This piece closes the top of a hollow welded steel stand and carries a robot arm. From the robot's vertical axis, with the arm toward -y, the stand's inner wall faces meet at (±252, 330), (±252, -114), (±145, -292) and (±233, 349) mm. Their inside bends have 8 mm radii, and the walls end level with the mounting face. Four ribs, 10 mm thick, support the piece from below at y = -60 and 160, reaching 150 mm in from the side walls. The robot stands on three 52 mm pads, held by M16 screws at (0, -245) and (±175, 215) that reach 26 mm below the mounting face. At the rear two, 24 mm locating sleeves, 20 mm tall, stand 14 mm up into the robot's foot. A hard stop brings 1.1 kN m of tipping and 2.7 kN m of twist. 400 are needed a year.

The screws need deep threads and the pads need one common plane, though welding will pull the plate. I take 25 mm S235, plasma-cut to the walls' inner outline, with 12 mm corner radii that clear the bends. It stands 1 mm above the mounting face. After welding, three 60 mm seats are faced down to that plane, which leaves 24 mm of M16 thread in front and 18 mm below the two rear sleeves.

Sideways tipping pulls one rear screw with 1,100 / 0.35 = 3.1 kN. Twist puts 2,700 / 0.35 = 7.7 kN on each sleeve, so the sleeves sit in counterbores 24 mm wide and 6 mm deep, bored in the same operation as the seats. Eight 6.6 mm holes on a 300 mm circle take clamps that hold the work on the mill. The 120 mm hole in the middle vents the stand and serves for lifting. The upper edge is broken 0.3 mm for hands.

CAD program (CadQuery, mm):

```python
"""Pedestal top."""

import math
import cadquery as cq

EDGE_BREAK = 0.3  # on cut edges that a hand meets
CLEAR = {3: 3.4, 4: 4.5, 5: 5.5, 6: 6.6, 8: 9, 10: 11, 16: 18, 20: 22}
PEDESTAL = [(233, 355), (258, 330), (258, -116), (148, -298)]  # corners of one side, from the rear
WALL_T = 6
WALL_R = 8
TOP_T = 25
TOP_CLAMPS = (300, 8)
SPOT_D, SPOT_DEPTH = 60, 1  # the foot's three seats, faced after welding
FOOT_BOLTS = [(0, -245), (-175, 215), (175, 215)]
SLEEVE_D = 24
SLEEVE_SUNK = 6


def polar(radius, degrees, about=(0, 0)):
    return about[0] + radius * math.cos(math.radians(degrees)), about[1] + radius * math.sin(math.radians(degrees))


Z = cq.Vector(0, 0, 1)


def inside_of(corners, by):
    """The corners of a line that runs on the right of the one given."""
    points = [cq.Vector(*p) for p in corners]
    normals = [(b - a).normalized().cross(Z) for a, b in zip(points, points[1:])]
    return [
        (p + (m + n) * (by / (1 + m.dot(n)))).toTuple()[:2]
        for p, m, n in zip(points, normals[:1] + normals, normals + normals[-1:])
    ]


FRONT_WALL = [*PEDESTAL[1:], *((-x, y) for x, y in PEDESTAL[:0:-1])]
REAR_START = polar(WALL_T, 45, (PEDESTAL[1][0] - WALL_T, PEDESTAL[1][1]))
REAR_BEND = (REAR_START[0] - (PEDESTAL[0][1] - REAR_START[1]), PEDESTAL[0][1])
REAR_WALL = [(-REAR_START[0], REAR_START[1]), (-REAR_BEND[0], REAR_BEND[1]), REAR_BEND, REAR_START]

top_face = cq.Workplane("XY", origin=(0, 0, SPOT_DEPTH))

top = (
    cq.Workplane("XY", origin=(0, 0, SPOT_DEPTH))
    .polyline(inside_of(FRONT_WALL, WALL_T) + inside_of(REAR_WALL, WALL_T)[1:-1])
    .close()
    .extrude(-TOP_T)
    .edges("|Z")
    .fillet(WALL_R + 4)
    .faces(">Z")
    .edges()
    .chamfer(EDGE_BREAK)
)

top = (
    top.copyWorkplane(cq.Workplane("XY"))
    .pushPoints(FOOT_BOLTS)
    .circle(SPOT_D / 2)
    .extrude(SPOT_DEPTH, combine="cut")
    .pushPoints(FOOT_BOLTS[:1])
    .hole(16)
    .pushPoints(FOOT_BOLTS[1:])
    .cboreHole(16, SLEEVE_D, SLEEVE_SUNK)
)

top = (
    top.copyWorkplane(top_face)
    .polarArray(TOP_CLAMPS[0] / 2, 0, 360, TOP_CLAMPS[1])
    .hole(CLEAR[6])
    .pushPoints([(0, 0)])
    .hole(120)  # vent and lifting hole
)

result = top
```
